When a 250 A switch snaps shut, its moving contact hits a fixed tip with an estimated 1.3 kN. The tip sits on one leg of a U-shaped copper strip, too soft to take that. A prop inside the U must. There are four in each switch, 200,000 a year.

Distances run outward from the centre of the U's bend:
- The strip is 26 mm wide, the gap between its legs 6 mm, and the bend's inside radius 3 mm. Once the tip is brazed on, the U is sized on the prop, so that no play is left under the tip.
- The tip is 8 x 8 mm, centred at 6 mm.
- The tip's leg ends at 12 mm; the other leg runs on.
- Two screw heads, 5.5 mm across and 2.4 high, stand on that longer leg at 22 mm, 8 mm either side of the middle.
- Walls stand 13.6 mm either side of the middle.
- Current must go round the bend, not through the prop.
- The prop must stay in place without fastenings, beside arcs.

A metal prop would short the U, so this is pressed in BMC, which also stands the heat. The working part is a bar right across the strip, 26 mm long, 6 mm wide and 6 mm high, centred under the tip. Even if only the 8 mm under the tip carries the 1.3 kN, it sees 1,300 / (8 x 6) = 27 MPa in plain compression.

Two arms, 2.4 mm wide, keep it there. They lie in line with the screw heads and run from the bend to just short of them, 21.8 mm in all, so the prop can shift only slightly either way. The chamber's walls stop it sideways. The arms' ends at the bend are rounded to 3 mm over their height, to match its inside.

The shape is the same above and below its mid-plane. The mould parts there, with 0.6° draft each way, and the piece cannot be fitted upside down.

With round ends at the screws too, it also fits back to front. The bar then lies at 7.2 to 13.2 mm, under only 2.8 mm of the tip's 8, and the blow bends the leg. So the arms' ends at the screws are square, 19 mm from the bend's centre. Square ends don't enter the bend, so a reversed prop stands over 2 mm too far out and keeps the screws from going in.

The part in CadQuery (millimetres):

```python
"""Load anvil: the prop inside the U.

X runs across the strip and Y outward from the bend, whose centre is at Y = 21, Z = 9.
"""

import cadquery as cq

DRAFT = 0.6
FLOOR = 3
BAR_T, BAR_W, BAR_R = 3, 26, 4.5
U_CENTRE = 21
LOAD_SCREW = 43
LOAD_SCREW_X = 8
TIP_V = 27
U_INSIDE, ANVIL_L, ANVIL_ARM, ANVIL_R, ANVIL_PLAY = BAR_R - BAR_T / 2, 6, 2.4, 1, 0.2

end = LOAD_SCREW - 3

middle, start = FLOOR + BAR_T + U_INSIDE, U_CENTRE - U_INSIDE + ANVIL_PLAY

outline = (
    cq.Sketch()
    .push([(0, TIP_V)])
    .rect(BAR_W, ANVIL_L)
    .reset()
    .push([(x, (start + end) / 2 - ANVIL_R) for x in (-LOAD_SCREW_X, LOAD_SCREW_X)])
    .rect(ANVIL_ARM, end - start + 2 * ANVIL_R)
    .reset()
    .clean()
    .vertices()
    .fillet(ANVIL_R)
    .reset()
)

# Rounds the arms at the bend only; their square ends at the screws keep the prop from being fitted back to front
slot = (
    cq.Workplane("YZ", origin=(0, (start + end) / 2 + U_INSIDE, middle))
    .slot2D(end - start + 2 * U_INSIDE, 2 * U_INSIDE)
    .extrude(BAR_W, both=True)
)

result = (
    cq.Workplane("XY", origin=(0, 0, middle))
    .placeSketch(outline)
    .extrude(U_INSIDE, taper=DRAFT)
    .mirror("XY", (0, 0, middle), union=True)
    .intersect(slot)
)
```
